Inside a robot's hand, a 54-tooth belt of 5 mm pitch and 9 mm width links two parallel 8 mm shafts about 80 mm apart, one to one. The same part is wanted on both shafts, which makes 1,000 a year. Each shaft runs in a small bearing, flush with the hand's side plate, whose inner ring is 10.6 mm across. The part is held between that ring and a shim with a circlip, 13 mm further out, and driven by a 2 mm key 8 mm long. A cover leaves 22 mm of radius round each shaft. The belt passes 1.4 N m at peak and runs at up to 3,300 rpm. It must not creep off, yet has to be fitted after the first pulley is in place.

The belt has 54 teeth, of which 2 × 80 / 5 = 32 lie on the straight runs. The other 22 are half of each pulley, so each has 22 teeth and an outside diameter of 33.87 mm.

I give the pulley one flange, 39 mm across, and turn the second one round on its shaft. The belt then has a flange at each side, and slips on before the second pulley follows.

The teeth are 10.8 mm wide for the 9 mm belt. But with one pulley turned round, the two flanges stand only 13 − 2 × 1.5 = 10 mm apart. That is why the flange is just 0.8 mm thick: one of 1.2 mm would leave 9.2 mm, and a 9 mm belt may come 9.4 mm wide: it would rub on both and wear its edges. At both ends a boss of 10.6 mm stands 0.7 mm proud, so the pulley touches only the bearing's inner ring, whichever way it faces.

The key's force is 1.4 / 0.004 = 350 N. On 0.8 × 6 mm of flank that is 73 MPa, which 6061-T6 bears. The body is turned, the grooves are milled and the keyway is broached right through.

The part in FreeCAD (millimetres):

```python
"""Hand pulley."""

import math
import FreeCAD as App
import Part
from FreeCAD import Vector


def polar(r, angle, u=0, v=0):
    return u + r * math.cos(math.radians(angle)), v + r * math.sin(math.radians(angle))


def corner_arcs(z, corners):
    """The arcs (start, crown, end) at height z of a polygon whose corners are (u, v) or (u, v, radius)."""
    points, arcs = [Vector(c[0], c[1], z) for c in corners], []
    for k, corner in enumerate(corners):
        p, r = points[k], corner[2] if len(corner) > 2 else 0
        if not r:
            arcs.append((p, p, p))
            continue
        a = (p - points[k - 1]).normalize()
        b = (points[(k + 1) % len(points)] - p).normalize()
        turn = math.atan2(a.cross(b).z, a.dot(b))
        back = r * math.tan(abs(turn) / 2)
        start, end = p - a * back, p + b * back
        centre = start + Vector(-a.y, a.x, 0) * math.copysign(r, turn)
        crown = centre + (p - centre).normalize() * r
        arcs.append((start, crown, end))
    return arcs


def outline(z, corners):
    arcs, edges = corner_arcs(z, corners), []
    for k, (start, crown, end) in enumerate(arcs):
        edges.append(Part.LineSegment(arcs[k - 1][2], start).toShape())
        if (end - start).Length > 1e-6:
            edges.append(Part.Arc(start, crown, end).toShape())
    return Part.Face(Part.Wire(edges))


KEY_WIDTH, KEY_HUB_DEPTH = 2, 1  # DIN 6885

BEARING_BORE, BEARING_INNER = 8, 10.6
BELT_PITCH = 5
BELT_LAND = 0.57
GROOVE_R, GROOVE_DEPTH, GROOVE_FLARE, GROOVE_TIP = 1.6, 2.2, 7, 0.55  # the 5M groove: root radius, depth, angle of its flanks, tip radius
TEETH = 22


def pitch_radius(teeth):
    return teeth * BELT_PITCH / (2 * math.pi)


def pulley_d(teeth):
    return round(2 * (pitch_radius(teeth) - BELT_LAND), 2)


def pulley_grooves(z, teeth, width):
    """Each flank turns by the tip radius into a line that leaves the rim."""
    r, flare = pulley_d(teeth) / 2, math.radians(GROOVE_FLARE)
    apex = r - GROOVE_DEPTH + GROOVE_R - GROOVE_R / math.sin(flare)
    angle = GROOVE_FLARE - math.degrees(math.asin(apex * math.sin(flare) / r))
    tip = polar(r, angle)
    wing = polar(2.5, angle + 85, *tip)
    side = [(r + 4, wing[1]), wing, (*tip, GROOVE_TIP)]
    corners = [(apex, 0, GROOVE_R), *((u, -v, *rest) for u, v, *rest in side[::-1]), *side]
    groove = outline(z, corners).extrude(Vector(0, 0, width))
    return [groove.rotated(Vector(0, 0, 0), Vector(0, 0, 1), 360 * k / teeth) for k in range(teeth)]


HAND_PULLEY_L = 13  # one of the two pulleys is turned round, which puts their flanges 10 apart


def make_hand_pulley():
    bore, hub, rim = BEARING_BORE / 2, BEARING_INNER / 2, pulley_d(TEETH) / 2
    top = HAND_PULLEY_L - 0.7

    # (radius, z) round the section, with its chamfers
    section = [
        (bore, 0.3), (bore + 0.3, 0), (hub, 0), (hub, 0.7),
        (19.5, 0.7), (19.5, 1.5), (rim, 1.5),
        (rim, top - 0.5), (rim - 0.5, top), (hub, top),
        (hub, HAND_PULLEY_L), (bore + 0.3, HAND_PULLEY_L), (bore, HAND_PULLEY_L - 0.3),
    ]
    points = [Vector(r, 0, z) for r, z in section]
    profile = Part.Face(Part.makePolygon(points + points[:1]))
    pulley = profile.revolve(Vector(0, 0, 0), Vector(0, 0, 1), 360)

    # the hub's keyway, toward +x
    keyway = Part.makeBox(bore + KEY_HUB_DEPTH, KEY_WIDTH, HAND_PULLEY_L, Vector(0, -KEY_WIDTH / 2, 0))
    pulley = pulley.cut(keyway)

    pulley = pulley.cut(pulley_grooves(1.5, TEETH, HAND_PULLEY_L - 2.2))
    return pulley.removeSplitter()


result = make_hand_pulley()
Part.show(result)
```
